Bathers lean on this piece, with up to 400 N anywhere, where it bridges two posts of a garden pool that stand 36° apart on a 2,275 mm radius. Heights count from its lower rim: at each post a plate offers two screw bosses for 5.5 mm screws, 29 mm up, 112 mm along the tangent and 53 and 113 mm outside the wall line, and a rail follows the wall between the posts, its top at 49.5 mm, from 12 mm inside to 40 mm outside. A cover at each end hides the screws and a badge sits in the middle, held by pairs of 14 mm wide hooks, 66 and 26 mm apart, that catch 13 mm below the lid's top; nothing may reach more than 200 mm outside the wall, and 30,000 are needed a year for outdoor use.

The load falls mostly outside the rail, so the piece has to resist twisting as much as bending. I make it an inverted trough in polypropylene, 200 mm wide and 75 mm high with a 3.5 mm skin, moulded open underneath. Eight cross ribs straddle the rail and bear on its top. A spine runs just outside the rail, and slanting ribs join it to the outer skirt in triangles.

The ledge is curved to about 3,370 mm, flatter than the wall, and meets each plate 6.5° askew. Its screws sit in pockets with slots that allow 8 mm each way, so a ring of ledges can be closed. The ends slope down and are recessed 2 mm for the covers. Flared openings guide the hooks in.

I estimate that 400 N on the outer edge sinks it about 25 mm, with some 25 MPa in the ribs. That is near enough to yield to need a test.

The part in CadQuery (millimetres):

```python
"""Curved ledge, from its left end: x runs along it, y toward the water, z up from its lower rim.
Its line y = 0 is not the wall line: it lies 8.5 mm outside the wall at the ends and 25 mm inside it in the middle."""

from math import atan, cos, degrees, radians, sin, tan
import cadquery as cq

END_R = 2275
END_BAYS = 5
BAY_TURN = 180 / END_BAYS
DRAFT = 1
WALL_H = 1321
WALL_Z = 6
LINER_T = 0.5
COPING_T = 1
RAIL_HALF = 12
RAIL_T = 3
TOE = 40
SCREW_HOLE = 6.2
HEAD_Z, SHELL = 1282, 3.5
RAIL_TOP = WALL_Z + WALL_H + LINER_T + COPING_T + RAIL_T - HEAD_Z
WING_TOP = 29
SCREW_Y = (-113, -53)
LEDGE_SCREW_X = 112
SCREW_MID = sum(SCREW_Y) / 2
LEDGE = [(-161, 0), (-160.5, 14), (-147, 46), (-116, 58), (14, 75), (38, 65), (39.5, 0)]
LEDGE_ROUND, LEDGE_END_R, LEDGE_SKEW = 2, 1.8, 6.5  # a curved ledge is flatter than the wall and meets its top plate askew
BEVEL_Z, BEVEL_RISE, BEVEL_FALL = 63, 0.105, 0.175
PANEL_Y, PANEL_AT, PANEL_SLANT, PANEL_R, PANEL_LINE, PANEL_DEEP = (-89, 9), 134, 25, 25, 9, 3
COVER = [(8, -148), (85, -140), (138, -113), (84, 9), (8, 23)]
LID_T = 2
LID_R = 4
RECESS_FLOOR = 2.5
BADGE_Y = -46
WELL_AT, WELL_D, WELL_SLIDE = 68, 24, 16
RIB_T, RIBS, RIB_AT, RIB_Z, RIB_PLAY = 2.4, 4, 118, 4, 3
FORK_L, FORK_T = 3.5, 4.6  # the stem on which two slanting ribs meet the spine, so that the core has no knife edges
HOOK_W = 14
HOOK_L = 13
HOOK_PLAY = 0.15
FLARE = 14
COVER_HOOKS, COVER_SPAN, BADGE_SPAN = (74, SCREW_MID), 66, 26


def end_of(radius, turn):
    """Where an arc ends, seen from its start."""
    return cq.Location((0, radius, 0)) * cq.Location((0, 0, 0), (0, 0, 1), turn) * cq.Location((0, -radius, 0))


# The ledge's left end, seen from its post on the wall line, with x along the tangent: it turns about the middle of its two screws.
LEDGE_START = (
    cq.Location((LEDGE_SCREW_X, SCREW_MID, 0))
    * cq.Location((0, 0, 0), (0, 0, 1), LEDGE_SKEW)
    * cq.Location((-WELL_AT, -SCREW_MID, 0))
)
LEDGE_TURN = BAY_TURN - 2 * LEDGE_SKEW
HALF_TURN = LEDGE_TURN / 2
LEDGE_CHORD = -2 * (end_of(END_R, BAY_TURN / 2).inverse * LEDGE_START).toTuple()[0][0]
LEDGE_R = LEDGE_CHORD / 2 / sin(radians(HALF_TURN))
MIDDLE = end_of(LEDGE_R, HALF_TURN)
DECK_SLOPE = (LEDGE[4][1] - LEDGE[3][1]) / (LEDGE[4][0] - LEDGE[3][0])

# The sloping face at a ledge's end, in which the cover lies.
BEVEL = cq.Plane(origin=(0, 0, BEVEL_Z), xDir=(1, 0, BEVEL_RISE), normal=(-BEVEL_RISE, -BEVEL_FALL, 1))


def swept(points, radius=0, turn=HALF_TURN):
    """A section (y, z) carried along the ledge, with its corners rounded except at the rims."""
    section = cq.Sketch().polygon([*points, points[0]])
    if radius:
        section = section.vertices("not <Y").fillet(radius)
    return cq.Workplane("YZ").placeSketch(section).revolve(turn, (LEDGE_R, 0), (LEDGE_R, 1))


def beyond(plane, offset=0):
    """The room on the upper side of a plane."""
    return cq.Workplane(plane).workplane(offset=offset).rect(4000, 4000).extrude(2000)


def inside(points, wall):
    """The points one wall further in, for a section that runs clockwise from rim to rim."""
    ways = [(cq.Vector(b) - cq.Vector(a)).normalized() for a, b in zip(points, points[1:])]
    inward = [cq.Vector(way.y, -way.x) for way in ways]
    pairs = zip([cq.Vector(1, 0), *inward], [*inward, cq.Vector(-1, 0)])
    moved = [cq.Vector(p) + (a + b) * (wall / (1 + a.dot(b))) for p, (a, b) in zip(points, pairs)]
    return [(q.x, p[1] if p in (points[0], points[-1]) else q.y) for p, q in zip(points, moved)]


def lean(height):
    return height * tan(radians(DRAFT))


def kerb(y0, y1, height):
    """A drafted section from y0 to y1."""
    return [(y0, 0), (y0 + lean(height), height), (y1 - lean(height), height), (y1, 0)]


def deck(y):
    return LEDGE[3][1] + (y - LEDGE[3][0]) * DECK_SLOPE


BADGE_SEAT = (
    MIDDLE
    * cq.Location((0, BADGE_Y, deck(BADGE_Y)))
    * cq.Location((0, 0, 0), (1, 0, 0), degrees(atan(DECK_SLOPE)))
    * cq.Location((0, 0, LID_T))
)
HOOK_SEATS = [
    (cq.Location(BEVEL) * cq.Location((*COVER_HOOKS, 0)), COVER_SPAN),
    (BADGE_SEAT, BADGE_SPAN),
]


def funnel(seat, span, wall=0):
    """The flared opening under whose lower edge a pair of hooks catches; with a wall, its outside."""
    deep = HOOK_L - 2 * HOOK_PLAY
    flare = 2 * (deep * tan(radians(FLARE)) + wall)
    return (
        cq.Workplane(cq.Plane(seat))
        .rect(span + 2 * HOOK_PLAY + flare, HOOK_W + 1 + flare)
        .extrude(-deep, taper=FLARE)
    )


def panel(grow, deep):
    """Half of the centre panel, from a depth under the deck upward."""
    y0, y1 = PANEL_Y[0] - grow, PANEL_Y[1] + grow
    c, s = cos(radians(PANEL_SLANT)), sin(radians(PANEL_SLANT))
    end = cq.Plane(origin=(PANEL_AT - grow * c, PANEL_Y[1] - grow * s, 0), xDir=(0, 0, 1), normal=(c, s, 0))
    return (
        swept([(y0, deck(y0) - deep), (y0, deck(y1) + 5), (y1, deck(y1) + 5), (y1, deck(y1) - deep)])
        .intersect(beyond(end))
        .edges("|Z")
        .edges(">>X[1]")
        .fillet(PANEL_R + grow)
    )


def panel_line(wall=0):
    """The groove that outlines the panel; with a wall, the bead under it."""
    return panel(wall, PANEL_DEEP + wall).cut(panel(-PANEL_LINE - wall, 2 * PANEL_DEEP + wall))


def cover_outline():
    return (
        cq.Sketch()
        .arc(*COVER[:3])
        .segment(COVER[3])
        .segment(COVER[4])
        .close()
        .assemble()
        .vertices()
        .fillet(LID_R)
    )


SCREW_SEATS = [
    (LEDGE_START.inverse * cq.Location((LEDGE_SCREW_X, y, 0))).toTuple()[0][:2] for y in SCREW_Y
]


def wells(wall=0):
    """Pockets for the two screws at a ledge's end; with a wall, their outside."""
    floor = WING_TOP if wall else WING_TOP + SHELL
    width = WELL_D + 2 * wall
    return (
        cq.Workplane("XY", origin=(0, 0, floor + 50))
        .pushPoints(SCREW_SEATS)
        .slot2D(WELL_SLIDE + width, width)
        .extrude(-50, taper=DRAFT)
    )


def ledge_ribs():
    """Under half a ledge: cross ribs that straddle the upper rail and bear on it, a spine just outside the rail,
    forks from spine to skirt that keep the ledge from twisting, and a tie to each screw pocket."""
    length = LEDGE_R * radians(HALF_TURN)
    hub = LEDGE_START.inverse * cq.Location((0, END_R, 0))
    spine = (MIDDLE.inverse * hub).toTuple()[0][1] - END_R - TOE - RIB_PLAY - RIB_T
    skirt, pitch, top = LEDGE[0][0] + SHELL / 2, (length - RIB_AT) / (RIBS - 0.5), deck(spine)

    def at(along, y):
        turn = along / LEDGE_R
        return cq.Vector((LEDGE_R - y) * sin(turn), LEDGE_R - (LEDGE_R - y) * cos(turn), 0)

    knees = [(RIB_AT + k * pitch / 2, spine - FORK_L if k % 2 else skirt) for k in range(2 * RIBS)]
    lines = [(at(*a), at(*b), top, RIB_Z, RIB_T) for a, b in zip(knees, knees[1:])]
    lines += [(at(x, y - RIB_T / 2), at(x, y + FORK_L), top, RIB_Z, FORK_T) for x, y in knees[1::2]]
    lines += [(at(x, y), at(x, LEDGE[-1][0]), deck(LEDGE[4][0]), RIB_Z, RIB_T) for x, y in knees[::2]]
    lines += [
        (cq.Vector(*seat, 0), at(RIB_AT, y), deck(y), WING_TOP + 1, RIB_T)
        for seat, y in zip(SCREW_SEATS, SCREW_Y)
    ]
    half, tip = RIB_T / 2, (RIB_T - lean(top - RIB_Z)) / 2
    ribs = swept(
        [(spine - tip, RIB_Z), (spine - half, top), (spine + half, top), (spine + tip, RIB_Z)],
        turn=HALF_TURN * (1 - RIB_AT / length),
    ).rotate((0, LEDGE_R, 0), (0, LEDGE_R, 1), HALF_TURN * RIB_AT / length)
    for a, b, high, low, thick in lines:
        plane = cq.Plane(origin=(a + b) * 0.5 + cq.Vector(0, 0, high), xDir=b - a, normal=(0, 0, 1))
        ribs = ribs.union(
            cq.Workplane(plane).rect((b - a).Length + 1, thick).extrude(low - high, taper=DRAFT / 2)
        )
    rail = (
        cq.Workplane("YZ", origin=hub.toTuple()[0])
        .polyline(kerb(END_R - RAIL_HALF - RIB_PLAY, END_R + TOE + RIB_PLAY, RAIL_TOP))
        .close()
        .revolve(360, (0, 0), (0, 1))
    )
    return ribs.cut(rail)


def ledge_hollow():
    """The room under half a ledge, less its ribs and pockets."""
    hollow = (
        swept(inside(LEDGE, SHELL))
        .cut(beyond(BEVEL, -LID_T - RECESS_FLOOR))
        .cut(panel_line(RIB_T))
        .cut(wells(RIB_T))
        .cut(ledge_ribs())
    )
    for seat, span in HOOK_SEATS:
        hollow = hollow.cut(funnel(seat, span, RIB_T))
    return hollow


end = cq.Plane(origin=(0.1, 0, 0), xDir=(0, 1, 0), normal=(cos(radians(DRAFT)), 0, -sin(radians(DRAFT))))

ledge = (
    swept(LEDGE, LEDGE_ROUND)
    .cut(beyond(BEVEL))
    .intersect(beyond(end))
    .faces("<X")
    .edges("not <Z")
    .fillet(LEDGE_END_R)
    .cut(ledge_hollow())
    .cut(panel_line())
    .cut(wells())
    .cut(cq.Workplane(BEVEL).placeSketch(cover_outline()).extrude(-LID_T, taper=FLARE))
)
for seat, span in HOOK_SEATS:
    ledge = ledge.cut(funnel(seat, span))

screw_slots = (
    cq.Workplane("XY", origin=(0, 0, WING_TOP + SHELL))
    .pushPoints(SCREW_SEATS)
    .slot2D(WELL_SLIDE + SCREW_HOLE + 0.4, SCREW_HOLE + 0.4)
    .extrude(-SHELL, taper=DRAFT)
)
ledge = ledge.cut(screw_slots)

result = ledge.mirror(
    (cos(radians(HALF_TURN)), sin(radians(HALF_TURN)), 0), MIDDLE.toTuple()[0], union=True
)
```
